- Two identical seals per robot arm, 800 a year, one under each long side cover at the elbow. One cover has a belt running beneath it, the other the cables.
- Datum: the middle of the cover; y along it, x across.
- Cover rim: round ends of 52.5 mm radius about (0, 90) and (0, −90), joined by tangents to two arcs of 500 mm radius centred on (547, 0) and (444, 0). It is about 103 mm wide at the middle.
- Six M4 screws at (47.2, ±85), (3.3, ±137.4) and (−47.2, ±95). A metal land of 6.1 mm diameter round each stops the cover 2 mm from the casting.
- Belt and pulleys stay within 27 mm of the line between the two end centres.
- On the belt side the casting's face is bored out for the reducer, to 86 mm diameter about one of the end centres.
- Coolant outside, IP67. Screws take 1.2 N m.

The same piece must serve both sides, and it can: turned over, a flat seal fits the mirrored casting. It is die cut from 3 mm closed-cell foam, which the lands let close to 2 mm.

The foam is a band 4.7 mm wide just inside the rim. Its inner edge is 47.5 mm from the end centres, far from the belt.

The screws decide the tightest place. They lie 47.5 mm from the end centres, so only 1.5 mm of foam is left outside each 6.3 mm hole. That strip is too thin to rely on. The seal is carried round the inner side instead, by ears with 3 mm of foam about each hole. Small 0.5 mm radii where the ears join the band keep the foam from tearing when it is pulled off the scrap.

At three screws on the belt side the ears are not enough. The reducer's bore reaches 43 mm from its end centre, so only 1.35 mm of the foam inside each hole lies on metal, less than the strip outside it. The foam alone does not seal these screws, and there is no room to widen it. So once the seal lies on the casting, a 1 mm bead of silicone flange sealant is laid round each of the three threads. The ring it makes is 6 mm across and fits inside the foam's 6.3 mm hole, and the land presses it out into the gap between itself and the foam. It is silicone because an anaerobic sealant sets only between metal faces. Whenever this cover comes off, the old sealant is cleaned away, and a new seal and new beads go in. The other three lands stay dry and earth the cover.

The part in CadQuery (millimetres):

```python
"""Elbow gasket."""

import math
import cadquery as cq

GASKET = 3
LAND = 0.8
CLEARANCE = {3: 3.4, 4: 4.5, 5: 5.5, 6: 6.6, 8: 9, 10: 11}


def polar(radius, angle, x=0, y=0):
    return x + radius * math.cos(math.radians(angle)), y + radius * math.sin(math.radians(angle))


CHEEK_R = 52.5
CHEEK_SPAN = 180
CHEEK_SHAPE = [(0, -CHEEK_SPAN / 2, CHEEK_R), (547, 0, -500), (0, CHEEK_SPAN / 2, CHEEK_R), (444, 0, 500)]
screws = [polar(47.5, s * a, 0, s * CHEEK_SPAN / 2) for s in (1, -1) for a in (-6, 86, 174)]
size = 4


def outline(arcs, grow=0):
    """The wire round a list of arcs, grown all round."""
    turns = [math.atan2(b[1] - a[1], b[0] - a[0]) - math.acos((a[2] - b[2]) / math.dist(a[:2], b[:2])) for a, b in zip(arcs, arcs[1:] + arcs[:1])]
    bows = []
    for (x, y, r), first, last in zip(arcs, turns[-1:] + turns, turns):
        sweep = (last - first) % math.tau - math.tau * (r < 0)
        bows.append([polar(r + grow, math.degrees(first + sweep * part), x, y) for part in (0, 0.5, 1)])
    wire = cq.Workplane("XY").moveTo(*bows[0][0]).threePointArc(*bows[0][1:])
    for start, middle, end in bows[1:]:
        wire = wire.lineTo(*start).threePointArc(middle, end)
    return wire.close()


def land_radius(size):
    return CLEARANCE[size] / 2 + LAND


web = 5

bore = land_radius(size) + 0.1
eye = bore + GASKET  # beside the reducer's bore only 1.35 of this foam lies on metal, so those three screws also get a bead of sealant
eyes = cq.Workplane("XY").pushPoints(screws).circle(eye).extrude(GASKET)
bores = cq.Workplane("XY").pushPoints(screws).circle(bore).extrude(GASKET)

hole = (
    outline(CHEEK_SHAPE, -web)
    .extrude(GASKET)
    .cut(eyes)
    .edges("|Z")
    .filter(lambda e: any(math.dist((e.Center().x, e.Center().y), screw) < eye + 0.01 for screw in screws))
    .fillet(0.5)
)
piece = outline(CHEEK_SHAPE, -0.3).extrude(GASKET).cut(hole).cut(bores)

result = piece
```
